Two rods push the gate of a slit valve, and each runs in one bush in the aluminium body. We need that bush.

The datum is a shoulder in the body. Behind it a 20 mm hole runs 62 mm to an open window. In front is a 33 mm counterbore, where a fixed bellows tube, 32 mm across, ends 3 mm before the shoulder. The bellows breathes past the end of that tube, so air must still get through.

The rod is ground steel, 15.96 mm across, with a stroke of 42 mm, day and night. With the gate shut, 1 bar puts 350 N sideways on each rod, 203 mm in front of the shoulder. The rod is still while this load acts.

Grease is allowed here, as this is the air side. Temperature: 5 to 60 °C. Plan for 800 bushes a year.

The side load acts far out in front, so the length of the bush decides how hard its ends are pressed. Over 64 mm the front edge carries 350 × 265 / 64, about 1.45 kN. Half that length would raise it to about 2.5 kN. I therefore use the whole hole.

Phosphor bronze runs well on hard steel with grease and takes edge loads. The bush is turned from bar and its 16 mm bore reamed, which leaves 0.04 mm of play on the rod. A groove 6 mm wide at mid-length stores grease.

Outside it measures 19.96 mm. It is bonded into the 20 mm hole, because a press fit would squeeze the reamed bore. A 0.5 mm chamfer leads it in.

A rim, 24 mm across and 2 mm thick, stops it on the shoulder. That leaves 1 mm in front of the bellows tube for the air; a 3 mm rim would close the gap.

CAD program (FreeCAD, mm):

```python
"""Bush."""

import FreeCAD as App
import Part
from FreeCAD import Vector

PLAY = 0.04
CHAMFER = 0.5
WINDOW_X0 = 118
ROD_D = 16
BUSH_D, BUSH_X, BUSH_RIM_D, BUSH_RIM_T, GREASE_D, GREASE_W = 20, 56, 24, 2, 17, 6
BUSH_L = WINDOW_X0 - BUSH_X

bush = Part.makeCylinder((BUSH_D - PLAY) / 2, BUSH_L)
top_edges = [e for e in bush.Edges if abs(e.CenterOfMass.z - BUSH_L) < 1e-3]
bush = bush.makeChamfer(CHAMFER, top_edges)
rim = Part.makeCylinder(BUSH_RIM_D / 2, BUSH_RIM_T, Vector(0, 0, -BUSH_RIM_T))
bush = bush.fuse(rim).removeSplitter()
bore = Part.makeCylinder(ROD_D / 2, BUSH_L + BUSH_RIM_T + 2, Vector(0, 0, -BUSH_RIM_T - 1))
bush = bush.cut(bore)
groove = Part.makeCylinder(GREASE_D / 2, GREASE_W, Vector(0, 0, (BUSH_L - GREASE_W) / 2))
bush = bush.cut(groove)

result = bush
Part.show(result)
```
